In the middle of the back a metal plate takes the whole pull of a lifting suit. It has to hang from the two shoulder buckles, and that link is yours.

Take the body's middle and the floor as datum. The plate is 4 mm thick, with a slot 42 mm wide and 4 mm high at its top, centred 1,175 mm up. It hangs 131 mm behind the body's middle; at the buckles' bars the webbing lies about 120 mm behind it. Cloth covers both faces of the plate, and leaves 1.5 mm on each for the webbing. The buckles' ladder bars are 74 mm to each side and 1,288 mm up; they are made for 25 mm webbing. A three-bar slide sits on each side, 31 mm below its bar, and a keeper 66 mm below.

The pull is 230 N in a daily stoop and 600 N at worst, straight down. For wearers with longer backs the plate must hang at least 60 mm lower. Spare length must not dangle, and must never slip out of a buckle. 20 a year.

The worst pull is 600 N on two slanting legs. Each rises 113 mm and runs 74 mm out, so it carries 300 × 135 / 113 = 358 N. Polyester webbing of 3 kN, 25 mm wide for the buckles, has eight times that.

I make both legs from one length, which passes through the plate's slot. A pair of straps would need a loaded seam at the plate, and this needs none. One leg leaves in front of the plate and the other behind it.

At each buckle the webbing turns round the ladder bar, and its tail comes back through the slide. The tail lies down for 86 mm, then folds back by 40 mm under the keeper, so it doesn't dangle. Each side can be let out by 70 mm, from 135 to 205, which lowers the plate by √(205² − 74²) − 113 = 78 mm. The last 18 mm are turned over as a stop.

The part in CadQuery (millimetres):

```python
"""Back cable. One strap in a V, through the plate's slot. Each tail can be let out by 70, which lowers the plate by 78 for a longer back; until then it lies folded under its keeper.
The wearer faces -y, and his left is +x."""

import math
import cadquery as cq

SPINE_Y = 131                                # the plate hangs so far behind the body's middle
VEST_CHEST = [(1270, 172, -128, 118, 2.6), (1400, 215, -92, 106, 2.6)]
WEB = 1
KNIT = 0.5
PAD_T = 5
MEDIUM = 25
PLY = WEB + 0.1                              # from one layer of webbing to the next
BACK_TAIL = 86
BACK_STOW = 40
STOP_L = 18                                  # a tail's end is turned back and tacked, so that it can't run out of its lock
BAR_D, BAR_DEEP = 4, 7                       # the acetal bars; those of ladder locks and buckles are deeper along the pull
SLIDER_BAR = (3.5, 2.5)
WEAVE = (2.2, 6.5)
BACK_SLIDER = 31
BUCKLE_AT = (74, 1288)
EYELET_Z = 1160
ADJUSTER_T = 4
CABLE_SLOT_Y = 15
DOUBLER_T = 1.5
BAR_UP = BAR_D / 2 + WEB / 2 + 0.2           # a bar's centre above the strap that is looped round it
LADDER_UP = BAR_UP + PLY


def rim(row, bearing):
    """The point of a section that faces toward the bearing."""
    z, a, y0, y1, n = row
    q, b = n / (n - 1), (y1 - y0) / 2
    c, s = a * math.cos(math.radians(bearing)), b * math.sin(math.radians(bearing))
    reach = (abs(c) ** q + abs(s) ** q) ** (1 / q)
    return cq.Vector(math.copysign(a * (abs(c) / reach) ** (q - 1), c), (y0 + y1) / 2 + math.copysign(b * (abs(s) / reach) ** (q - 1), s), z)


def skin(rows, bearing, lift=0.0):
    """The plane that touches the body at that bearing, at the lower of two sections: x runs round it, y up, z outward."""
    p, q = (rim(row, bearing) for row in rows)
    across = cq.Vector(-math.sin(math.radians(bearing)), math.cos(math.radians(bearing)), 0)
    outward = across.cross(q - p).normalized()
    return cq.Plane(p + outward * lift, across, outward)


def at(pad, x=0.0, y=0.0, h=0.0, turn=0.0):
    """A plane beside another: shifted in it, then turned about its normal."""
    return cq.Plane(pad.toWorldCoords((x, y, h)), pad.xDir, pad.zDir).rotated((0, 0, turn))


def aimed(pad, target):
    return cq.Plane(pad.origin, (target - pad.origin).cross(pad.zDir), pad.zDir)


def flipped(v):
    return cq.Vector(-v.x, v.y, v.z)


def along(pad, *spots):
    """Stations of a strap on a plane, each (y, height)."""
    return [(at(pad, 0, y, h).origin, pad.xDir) for y, h in spots]


def strap(stations, width):
    """Rungs of webbing through its stations. Where it twists between two, it folds along the diagonal that bulges outward."""
    spots, rungs = [s[0] for s in stations], []
    for k, (p, across) in enumerate(stations):
        runs = [(b - a).normalized() for a, b in zip(spots[max(k - 1, 0):k + 1], spots[max(k - 1, 0) + 1:k + 2])]
        half = across * (width / 2 * len(runs) / sum(across.cross(r).Length for r in runs))
        if rungs:
            q, before = spots[k - 1], (rungs[-1][1] - rungs[-1][0]) / 2
            half = half if half.dot(before) > 0 else -half
            twist = before.cross(p - q).normalized().dot(half)
            if abs(twist) > 1e-6:
                way = 1.7 if twist > 0 else -1.7
                a, b = q - before * way, p + half * way
                rungs.append(tuple((a + b) / 2 + (b - a) * (s / way / 2) for s in (-1, 1)))
        rungs.append((p - half, p + half))
    return rungs


def polar(length, angle):
    """A point of the unrolled strap, as a complex number."""
    return complex(length * math.cos(angle), length * math.sin(angle))


def straightened(stations):
    """Each station moved along its fold, to where the strap unrolls in one straight line; the ends stay, and are cut square."""
    spots, folds, flat, angles = [s[0] for s in stations], [stations[0][1]], [0j], [0.0]
    for a, b, (_, fold) in zip(spots, spots[1:], stations[1:]):
        way = (b - a).normalized()
        folds.append(fold if fold.dot(folds[-1]) > 0 else -fold)
        heading = angles[-1] + math.acos(way.dot(folds[-2]))
        flat.append(flat[-1] + polar((b - a).Length, heading))
        angles.append(heading - math.acos(way.dot(folds[-1])))
    spots = [p - fold * ((z / flat[-1]).imag / (polar(1, angle) / flat[-1]).imag) for p, fold, z, angle in zip(spots, folds, flat, angles)]
    for end, beside in ((0, 1), (-1, -2)):
        way = (spots[beside] - spots[end]).normalized()
        folds[end] = (folds[end] - way * way.dot(folds[end])).normalized()
    return list(zip(spots, folds))


def taut(stations, width):
    """Webbing folds and twists, but doesn't curve on the flat: its run between two ends, with the folds of its twists."""
    for _ in range(8):
        laid_out = [((a + b) / 2, (b - a).normalized()) for a, b in strap(stations, width)]
        run = straightened(laid_out)
        stations = [new for new, old in zip(run, laid_out) if any((old[0] - p).Length < 1e-6 for p, _ in stations)]
    return run


def backward(run):
    return [(p, -fold) for p, fold in run[::-1]]


def round_bar(leg, crown, width):
    """One strap from the wearer's left to his right: it comes along one face of a bar, and leaves along the other. leg(-1) and leg(1) are its two halves, both drawn on the left."""
    left, right = (taut([*leg(way), (crown.origin, crown.xDir)], width)[:-1] for way in (-1, 1))
    return straightened([*left, *((flipped(p), flipped(fold)) for p, fold in right[::-1])])


def run_length(run):
    return sum((b[0] - a[0]).Length for a, b in zip(run, run[1:]))


def leaving(run, back=0.0):
    """The plane of a run so far before its end, with y along it."""
    for (b, fold), (a, _) in zip(run[::-1], run[-2::-1]):
        way = (b - a).normalized()
        if back < (b - a).Length:
            return cq.Plane(b - way * back, way.cross(fold.cross(way)), fold.cross(way))
        back -= (b - a).Length


def doubled(run, turn, length, stow):
    """A run whose end goes round a bar by the turn's (y, height), and lies back on it for that length. Its surplus is stowed in a fold on top, which then ends in the stop."""
    back, gone = [], 0
    for (c, _), (b, fold), (a, _) in zip(run[::-1], run[-2::-1], run[-3::-1]):
        gone += (c - b).Length
        if gone > length:
            break
        m, n = (fold.cross(way).normalized() for way in (c - b, b - a))
        back.append((b + (m + n) * (PLY / (1 + m.dot(n))), fold))
    end = at(leaving(run, length), h=PLY, turn=180)
    stop = [*looped(3), (-STOP_L, PLY)]
    tip = [*looped(3), *((-stow - y, PLY + h) for y, h in stop)]
    return [*run[:-1], *along(leaving(run), *turn), *back, *along(end, *tip)]


def woven(run, back):
    """A run that rises over a slider's middle bar, so far before its end."""
    k = next(i for i in range(len(run)) if run_length(run[i:]) < back)
    near, far = WEAVE
    return [*run[:k], *along(leaving(run, back), (-far, 0), (-near, SLIDER_BAR[1]), (near, SLIDER_BAR[1]), (far, 0)), *run[k:]]


def looped(bar):
    """The turn of a strap's end that is folded round a bar and stitched back."""
    r, behind_bar = bar / 2 + WEB / 2 + 0.2, bar / 2 + 2.5
    return [(r, 0), (r, 2 * r), (-behind_bar, 2 * r), (-behind_bar - 8, PLY)]


def laddered():
    """The turn of a strap that is led round a ladder's bar; its tail comes back pinched on the loaded run."""
    r = BAR_UP + 0.15
    return [(r, 0), (r, LADDER_UP + r), (BAR_D - BAR_DEEP - r, LADDER_UP + r), (BAR_D - BAR_DEEP - r, PLY)]


def pattern(rungs, thickness, ease):
    """Rounds each rung into a fold as soft as its neighbours allow, and follows the cloth's two edges through the folds."""
    normals = [(b - a + d - c).cross(c + d - a - b).normalized() for (a, b), (c, d) in zip(rungs, rungs[1:])]
    runs = [[(*rungs[0], normals[0])]]
    for k in range(1, len(rungs) - 1):
        (left, right), before, after = rungs[k], normals[k - 1], normals[k]
        axis = (right - left).normalized()
        angle = math.atan2(before.cross(after).dot(axis), before.dot(after))
        if abs(angle) < 1e-6:
            runs[-1].append((left, right, before))
            runs.append([(left, right, after)])
            continue
        edges = [[rungs[k + way][s] - rungs[k][s] for s in (0, 1)] for way in (-1, 1)]
        room = min((axis.cross(e).Length - 1.1 * thickness) / 2 for pair in edges for e in pair)
        setback = min(room, ease, 400 * math.tan(abs(angle) / 2))
        radius = setback / math.tan(abs(angle) / 2)
        inward = math.copysign(radius, angle)
        centre = left - before.cross(axis) * setback + before * inward
        drift = [[axis.dot(e) * setback / axis.cross(e).Length for e in pair] for pair in edges]
        bend = []
        for f in (0, 0.25, 0.5, 0.75, 1):
            normal = before * math.cos(f * angle) + axis.cross(before) * math.sin(f * angle)
            bend.append((*(centre - normal * inward + axis * (s * (right - left).Length + drift[0][s] * (1 - f) ** 2 + drift[1][s] * f * f) for s in (0, 1)), normal))
        runs[-1].append(bend[0])
        runs += [bend, [bend[-1]]]
    runs[-1].append((*rungs[-1], normals[-1]))
    return runs


def selvedged(runs, width):
    """A strap's flats and folds, with each row slid along itself so that both edges run straight through the rounded folds too."""
    rows = [runs[0][0], *(row for run in runs for row in run[1:])]
    line = straightened([((left + right) / 2, (right - left).normalized()) for left, right, _ in rows])
    ways = [(b[0] - a[0]).normalized() for a, b in zip(line, line[1:])]
    halves = [fold * (width / 2 / fold.cross(way).Length) for (_, fold), way in zip(line, [ways[0], *ways])]
    rows = [(p - half, p + half, row[2]) for (p, _), half, row in zip(line, halves, rows)]
    slid, start = [], 0
    for run in runs:
        slid.append(rows[start:start + len(run)])
        start += len(run) - 1
    return slid


def corners(left, right, n, thickness):
    up = n * (thickness / 2)
    return [left - up, right - up, right + up, left + up]


def flat_face(points):
    return cq.Face.makeFromWires(cq.Wire.makePolygon(points, close=True))


def draped(runs, thickness):
    """The solid of a pattern: flats and rolled folds of one thickness."""
    faces = [flat_face(corners(*row, thickness)) for row in (runs[0][0], runs[-1][-1])]
    for run in runs:
        rails = list(zip(*(corners(*row, thickness) for row in run)))
        if len(run) == 2:
            faces += [flat_face([*a, *b[::-1]]) for a, b in zip(rails, rails[1:] + rails[:1])]
        else:
            rails = [cq.Edge.makeSpline(list(r), parameters=list(range(len(r)))) for r in rails]
            faces += [cq.Face.makeRuledSurface(a, b) for a, b in zip(rails, rails[1:] + rails[:1])]
    return cq.Solid.makeSolid(cq.Shell.makeShell(faces))


def webbing(stations, width, ease=4.0, thickness=WEB):
    """A straight length of webbing or tape, as worn."""
    runs = pattern(strap(straightened(stations), width), thickness, ease)
    return cq.Workplane(obj=draped(selvedged(runs, width), thickness)).clean()


ON_PAD = KNIT / 2 + PAD_T + WEB / 2


def spot(plane, x, z):
    """The plane, with its origin moved in it to that x and z."""
    o, n = plane.origin, plane.zDir
    y = o.y - (n.x * (x - o.x) + n.z * (z - o.z)) / n.y
    return cq.Plane(cq.Vector(x, y, z), plane.xDir, n)


YOKE = cq.Plane((0, SPINE_Y, EYELET_Z), (-1, 0, 0), (0, 1, 0))   # halfway through the plate's thickness, 15 below its slot's middle


def back_cable_run():
    """From the left buckle's ladder down through the plate's slot, and up to the right one's."""
    fold, corner = CABLE_SLOT_Y + 0.3, 1.7
    ladder = aimed(spot(skin(VEST_CHEST, 75, ON_PAD + PLY), *BUCKLE_AT), at(YOKE, 0, fold).origin)

    def leg(way):
        h = -way * (ADJUSTER_T / 2 + DOUBLER_T - WEB / 2 - 0.1)
        slant = aimed(at(YOKE, -17, fold + 25, h), at(YOKE, 0, fold, h).origin)
        return [*along(ladder, (0, 0), (BACK_TAIL + 2, 0)), *along(slant, (0, 0)), *along(YOKE, (fold + corner, h), (fold, h + way * corner))]
    return round_bar(leg, at(YOKE, 0, fold), MEDIUM)


left = doubled(woven(backward(back_cable_run()), BACK_SLIDER), laddered(), BACK_TAIL, BACK_STOW)

result = webbing(doubled(woven(left[::-1], BACK_SLIDER), laddered(), BACK_TAIL, BACK_STOW), MEDIUM, 3)
```
